- Lower half of the outer ring of a split steam turbine diaphragm. It carries the vanes' outer band in the casing and seals there. 24 a year, at low cost.
- Datums: shaft axis, horizontal joint, casing shoulder's face.
- Casing groove: 1,010 mm diameter, 66 mm wide. The shoulder reaches in to 982 mm; stay within 20 mm past it.
- Steel band: back at radius 474 mm, from 64 mm upstream to 8 mm downstream.
- Side lugs: from 484 mm off axis, 38 to 66 mm upstream, load faces 37.5 mm below the joint. The half is lowered straight onto them. Height must adjust ±1.5 mm from the joint face. Load: up to 4.5 kN on one of them.
- Bottom pin: 16 mm, 32 mm upstream, tip at radius 487 mm; guides sideways only.
- Upper half's M10 bolts: 488 mm off axis, 19 mm upstream, reaching 20 mm down.
- Thrust 17.5 kN; no yield at 1.5 times. Steam at 150 °C, sometimes wet.

Thrust leaves through a tongue 64 mm wide, which bears on the shoulder between radii 491 and 499 mm: 1.5 × 17,500 / (π × 495 × 8) ≈ 2 MPa. A collar continues 16 mm past that face, to back the band's downstream weld. Both bore edges have 10 mm deep weld bevels.

S355 is cheap and welds well, but rusts if left wet. Strip is rolled to a half circle and turned, which wastes less than cutting the arc from plate.

- **Rim, radius 500 mm:** 5 mm stays free for height setting and 500 × 12e-6 × 130 ≈ 0.8 mm of heat growth.
- **Lug recesses:** they run out through the rim, so the half drops straight on. M10 threads from the joint face open into them, for height screws.
- **Keyway, 16 × 28 mm:** the pin has 6 mm each way along the shaft, so the shoulder alone sets the axial position.
- **Bolt threads:** 23 mm deep, for 20 mm of bolt.
- **Three 8 mm holes:** for soft pins that fill the groove's spare 2 mm.

The model, in build123d:

```python
"""Lower ring. It lies on its inlet side, at z = 0, so downstream is up; the face that bears on the casing's shoulder is at z = 64.
The shaft axis is z; the joint is at y = 0, with this half toward -y."""

from build123d import *

TIP_R = 466
BAND_T = 8
BAND_W = 72
FIT_UP = 0.2
WELD_DEPTH = 10
WELD_BEVEL = 5
RIM_R, RING_H, TONGUE_W, EDGE = 500, 80, 64, 1
RING_BORE_R = TIP_R + BAND_T + FIT_UP
CREST_R, CREST_ROUND, SHOULDER_R = (481, 486), 2, 488  # the shoulder seals on the casing
RECESS_X, RECESS_Y, RECESS_H, RECESS_ROUND = 481, 30, 30, 6  # the casing's lugs carry the lower half here, and hold the upper down
RECESS_W, RECESS_L = 34, 130  # each recess runs out through the rim, so the lugs pass in and out
JACK_X = 489
JACK_Z = 15
JACK_D = 10
BOLT_X = 488
BOLT_Z = 45
BOLT_D = 10
BOLT_THREAD = 23
CENTRING_W, CENTRING_L, CENTRING_DEPTH = 16, 28, 16  # a keyway along the shaft, for the casing's 16 bottom pin
MOUTH = 2  # the chamfer of that keyway
CRUSH_R = 489
CRUSH_ANGLES = (20, 90, 160)
CRUSH_D = 8
CRUSH_DEPTH = 10
TAP_RUNOUT = 3
TAP_DRILL = {4: 3.3, 6: 5, 10: 8.5}
LOWER = -1
SIDES = (1, -1)
STANDING = (Align.CENTER, Align.CENTER, Align.MIN)


def on_joint(half, x, z, depth=0):
    """A place on the joint face of one half, or so deep under it, facing out of the metal."""
    return Plane((x, half * depth, z), x_dir=(1, 0, 0), z_dir=(0, -half, 0)).location


def on_rim(half, z):
    """A place on the crown of one half's rim, facing outward, with its x along the shaft."""
    return Plane((0, half * RIM_R, z), x_dir=(0, 0, 1), z_dir=(0, half, 0)).location


def guide_slot(length, width, depth):
    """The room of a slot along x, under z = 0, with a chamfered mouth."""
    with BuildPart() as slot:
        with BuildSketch():
            SlotOverall(length, width)
        extrude(amount=-depth)
        with BuildSketch(Plane.XY.offset(-MOUTH)):
            SlotOverall(length, width)
        extrude(amount=MOUTH, taper=-45)
    return slot.part


def weld_bevels(seam_r, width):
    """What the two main welds take from a piece whose face lies at seam_r; a negative width runs inward."""
    with BuildSketch() as bevels:
        Polygon((seam_r, 0), (seam_r + width, 0), (seam_r, WELD_DEPTH), align=None)
        mirror(about=Plane.XZ.offset(-BAND_W / 2))
    return bevels.sketch


def ring_section():
    """As finished, with the welds flush."""
    with BuildSketch() as section:
        Polygon((RING_BORE_R, 0), (RIM_R, 0), (RIM_R, TONGUE_W), (SHOULDER_R, TONGUE_W), (CREST_R[1], RING_H), (CREST_R[0], RING_H),
                (RING_BORE_R + WELD_BEVEL, BAND_W), (RING_BORE_R, BAND_W), align=None)
        chamfer(section.vertices().group_by(Axis.X)[-1], EDGE)
        fillet(section.vertices().group_by(Axis.Y)[-1], CREST_ROUND)
    return section.sketch


def half_ring(half):
    with BuildPart() as ring:
        with BuildSketch(Plane.XZ):
            add(ring_section())
            add(weld_bevels(RING_BORE_R, WELD_BEVEL), mode=Mode.SUBTRACT)
        revolve(axis=Axis((0, 0, 0), (0, 0, half)), revolution_arc=180)
        with BuildSketch():
            with Locations([(side * (RECESS_X + RECESS_W / 2), half * (RECESS_Y + RECESS_L / 2)) for side in SIDES]):
                RectangleRounded(RECESS_W, RECESS_L, RECESS_ROUND)
        extrude(amount=RECESS_H, mode=Mode.SUBTRACT)
        with Locations([Rot(0, 0, half * angle) * Pos(CRUSH_R, 0, 0) for angle in CRUSH_ANGLES]):
            Cylinder(CRUSH_D / 2, CRUSH_DEPTH, align=STANDING, mode=Mode.SUBTRACT)
    return ring.part


keyway = guide_slot(CENTRING_L, CENTRING_W, CENTRING_DEPTH)
with BuildPart() as ring:
    add(half_ring(LOWER))
    with Locations([on_joint(LOWER, side * JACK_X, JACK_Z) for side in SIDES]):
        Hole(JACK_D / 2, RECESS_Y + RECESS_ROUND)
    with Locations([on_joint(LOWER, side * BOLT_X, BOLT_Z) for side in SIDES]):
        Hole(BOLT_D / 2, BOLT_THREAD)
        Hole(TAP_DRILL[BOLT_D] / 2, BOLT_THREAD + TAP_RUNOUT)
    with Locations(on_rim(LOWER, TONGUE_W / 2)):
        add(keyway, mode=Mode.SUBTRACT)

result = ring.part
```
